- Inner half of a two-piece pump handle. It goes into the pump's lever at one end and takes the grip tube at the other.
- Datum: the inner end, which rests against a stop in the lever.
- Lever: round socket, 20 mm bore, which holds the first 51.5 mm.
- Grip tube: 14 mm outside, plugged in 40 mm deep. It carries a spring button 5 mm wide that stands 3 mm proud, 20 mm from its inner end, and must lock both pieces against sliding and turning.
- The hand presses with 315 N on the grip tube, 163 mm from that tube's inner end. That point must be at least 280 mm from the datum.
- Carton: 240 mm inside.
- Knocked about in a vehicle and used in rain; 20,000 a year.

Bending at the socket's mouth governs. A length of 172 mm puts the hand 295 mm from the datum, so the moment there is 77 N·m (315 x 243.5 mm).

Stock steel tube of 18 x 1.8 mm has a section modulus of 338 mm³ and sees 227 MPa, which S355 carries. It slides into the 20 mm socket, and its 14.4 mm bore takes the grip tube with 0.4 mm of play.

One wall has a 5.5 mm hole, 20 mm from the outer end, where the button sits when the grip tube is 40 mm deep. The wall is thin enough for the button to come through and stand 1 mm proud, so a thumb can press it in.

The piece is only sawn, drilled and painted, and it fits the carton easily.

The part in FreeCAD (millimetres):

```python
"""Handle tube."""

import FreeCAD as App
import Part
from FreeCAD import Vector

TUBE_D = 18
TUBE_L = 172
TUBE_WALL = 1.8
JOINT_L = 40
TUBE_HOLE = 5.5
d = TUBE_D
wall = TUBE_WALL
length = TUBE_L
hole = TUBE_HOLE
hole_z = TUBE_L - JOINT_L / 2

tube = Part.makeCylinder(d / 2, length).cut(Part.makeCylinder(d / 2 - wall, length))
cross_hole = Part.makeCylinder(hole / 2, d, Vector(0, 0, hole_z), Vector(1, 0, 0))

result = tube.cut(cross_hole)
Part.show(result)
```
